Two concealed hinges carry the 11 kg door of an outdoor cabinet, and this is the half that is fixed to the frame, 2,000 a year. Take the 6 mm hinge pin's axis as datum: the post's flat face lies 12.8 mm behind it and reaches 30 mm towards the opening and 4.5 mm outward, where the post's bend begins; the door's edge is a flange 7.5 mm outward of the axis, which ends 5.3 mm behind it at the hinge and swings through 120° between pin and post. The inner face of the door's skin lies 5.7 mm in front of the axis. The door's own two knuckles, 11.4 mm across, sit on the same pin and leave 40.5 mm between them, including a 1 mm washer, within a notch in the door 79 mm high. A pull on the open door can load one hinge with 550 N in any horizontal direction.

A straight leaf would stand where the door's flange has to swing. So this one leaves the pin on the far side, runs round as a gooseneck and returns to the post, and the flange turns into its hollow.

It is cut from 2 mm S355 steel by laser; the knuckle is curled, then arm and foot are bent over a mandrel, and the foot is welded to the post. The bore is 6.4 mm for the 6 mm pin.

The leaf is 75 mm high, which fits the notch with 2 mm at each end. Near the pin it narrows to 38 mm, to pass between the door's knuckles with the washer and 1.5 mm of play.

No part of the arm is more than about 18 mm from the pin. There 550 N bends the 75 × 2 mm section with 9.9 Nm, or 198 MPa. S355 leaves a fair margin, which S235 would not.

CAD program (FreeCAD, mm):

```python
"""Post leaf. Gooseneck round the door's flange, necked between the door leaf's knuckles."""

import math

import FreeCAD as App
import Part
from FreeCAD import Vector

PIN_Y = -12.8
BORE_R = 3.2
HINGE_H = 75
KNUCKLE_H = 38
POST_LEAF_T = 2
ARM_ANGLE = 240

ORIGIN = Vector(0, 0, 0)
Z_AXIS = Vector(0, 0, 1)


def knuckle(t, start, height):
    """Curl round the pin, from the angle at which its leaf leaves."""
    base = Vector(0, 0, -height / 2)
    curl = Part.makeCylinder(BORE_R + t, height, base, Z_AXIS, 290)
    bore = Part.makeCylinder(BORE_R, height, base, Z_AXIS)
    return curl.cut(bore).rotated(ORIGIN, Z_AXIS, start)


radial = Vector(math.cos(math.radians(ARM_ANGLE)), math.sin(math.radians(ARM_ANGLE)), 0)
along = Vector(math.cos(math.radians(ARM_ANGLE - 90)), math.sin(math.radians(ARM_ANGLE - 90)), 0)
root = radial * BORE_R
elbow, foot = root + along * 12.5, -PIN_Y - POST_LEAF_T

# Section of folded sheet: the inner face out to the foot, then back along the outer face
outer_root = radial * (BORE_R + POST_LEAF_T)
outer_x = elbow.x - POST_LEAF_T
outer_y = outer_root.y + (outer_x - outer_root.x) * along.y / along.x
inner_bends = [(elbow.x, elbow.y), (elbow.x, foot)]
outer_bends = [(outer_x, foot + POST_LEAF_T), (outer_x, outer_y)]
section = (
    [(root.x, root.y), *inner_bends, (4, foot), (4, foot + POST_LEAF_T)]
    + [*outer_bends, (outer_root.x, outer_root.y)]
)
points = [Vector(x, y, -HINGE_H / 2) for x, y in section]
leaf = Part.Face(Part.makePolygon(points + points[:1])).extrude(Vector(0, 0, HINGE_H))

# every inside bend radius is one thickness
for bends, radius in ((inner_bends, POST_LEAF_T), (outer_bends, 2 * POST_LEAF_T)):
    edges = [
        min(leaf.Edges, key=lambda e: e.CenterOfMass.distanceToPoint(Vector(x, y, 0)))
        for x, y in bends
    ]
    leaf = leaf.makeFillet(radius, edges)

# Clearance above and below the knuckle
notch_h = HINGE_H - KNUCKLE_H / 2
notch_z = (HINGE_H + KNUCKLE_H / 2) / 2
notches = [
    Part.makeBox(2 * BORE_R, 5.5, notch_h, Vector(0, -5.5, z - notch_h / 2)).rotated(
        ORIGIN, Z_AXIS, ARM_ANGLE
    )
    for z in (-notch_z, notch_z)
]

result = leaf.cut(notches).fuse(knuckle(POST_LEAF_T, ARM_ANGLE, KNUCKLE_H)).removeSplitter()
Part.show(result)
```
